- Seals the ring-shaped gap between a fixed hull and a cutter that moves up and down through it.
- Datum: spindle axis; sizes in mm.
- Cutter: flat underside, clamped from below between radius 26.1 and 32.6. Groove at radius 29.8, 3.6 wide, 1.6 deep. The body above is up to 34.3 in radius.
- Hull: flat underside, clamped from radius 54 outward. Groove at radius 58.5 of the same section; screws on radius 66.
- The cutter's face lies 9 to 49 below the hull's, 29 at mid travel.
- Strong water jets from below, clippings, sun at the edges, frost.
- It should add little force to an 80 N lift.
- Yearly need: 60,000.

EPDM stays soft in frost and stands water and sunlight. The part is moulded at mid travel, so it is stretched or folded by only 20 mm either way and pulls little on the lift.

Five flanks zigzag between the two lips. Along the wall they measure about 65 mm, while the straight way at full stretch is 51 mm, so the rubber unfolds rather than stretches. Folded to 9 mm, each flank has 1.8 mm for its 1.2 mm wall. The folds stay outside the cutter's body and inside the hull's clamp.

A flat lip alone could creep out of its clamp under a jet. Each lip therefore has a bead 2.4 mm high, which its 1.6 mm groove squeezes by 0.8, so it seals and anchors at once. The wall is thin enough for the moulding to be stripped off its core over the folds.

CAD program (FreeCAD, mm):

```python
"""Bellows."""

import math
import FreeCAD as App
import Part
from FreeCAD import Vector

FLOOR_Z = 108
CUT_Z = 50
CUP_Z = 29
BELLOWS_T = 1.2
BEAD_R = (29.8, 58.5)
BEAD = (2.2, 2.4)


def outline(corners):
    """A closed wire of lines and arcs through corners (r, z, radius) on the XZ plane."""
    points, runs = [Vector(c[0], 0, c[1]) for c in corners], []
    for k, p in enumerate(points):
        a = (p - points[k - 1]).normalize()
        b = (points[(k + 1) % len(points)] - p).normalize()
        r = corners[k][2]
        if r:
            turn = a.getAngle(b)
            reach, rise = r * math.tan(turn / 2), r / math.cos(turn / 2) - r
            runs.append((p - a * reach, p + (b - a).normalize() * rise, p + b * reach))
        else:
            runs.append((p,))
    edges = []
    for run, ahead in zip(runs, runs[1:] + runs[:1]):
        if len(run) > 1:
            edges.append(Part.Arc(*run).toShape())
        edges.append(Part.LineSegment(run[-1], ahead[0]).toShape())
    return Part.Wire(edges)


def turned(profile):
    """A profile (r, z), with a radius at a corner where wanted, revolved about Z."""
    face = Part.Face(outline([(*p, 0)[:3] for p in profile]))
    return face.revolve(Vector(0, 0, 0), Vector(0, 0, 1), 360)


WELL_Z = FLOOR_Z - CUT_Z


def bellows_line():
    low, high = CUP_Z - BELLOWS_T / 2, WELL_Z - BELLOWS_T / 2
    return [(26.3, low), (38, low)] + [((53, 38.5)[k % 2], low + (high - low) * (k + 1) / 5) for k in range(4)] + [(52, high), (61, high)]


def bellows_side(offset, radius):
    """One side of the bellows wall: its line set over by offset, with the bends' radii to suit."""
    points = [Vector(r, 0, z) for r, z in bellows_line()]
    ways = [(q - p).normalize() for p, q in zip(points, points[1:])]
    side = []
    for p, a, b in zip(points, ways[:1] + ways, ways + ways[-1:]):
        turn = math.atan2(a.x * b.z - a.z * b.x, a.dot(b))
        p = p + Vector(-a.z - b.z, 0, a.x + b.x) * (offset / (1 + a.dot(b)))
        side.append((p.x, p.z, radius - math.copysign(1, turn) * offset))
    # the two ends of the wall are square
    side[0] = side[0][:2]
    side[-1] = side[-1][:2]
    return side


bellows = turned(bellows_side(BELLOWS_T / 2, 1.2) + bellows_side(-BELLOWS_T / 2, 1.2)[::-1])
width, height = BEAD
beads = [turned([(r - width / 2, z - 0.5), (r + width / 2, z - 0.5), (r + width / 2, z + height, 1), (r - width / 2, z + height, 1)]) for r, z in zip(BEAD_R, (CUP_Z, WELL_Z))]

result = bellows.multiFuse(beads).removeSplitter()
Part.show(result)
```
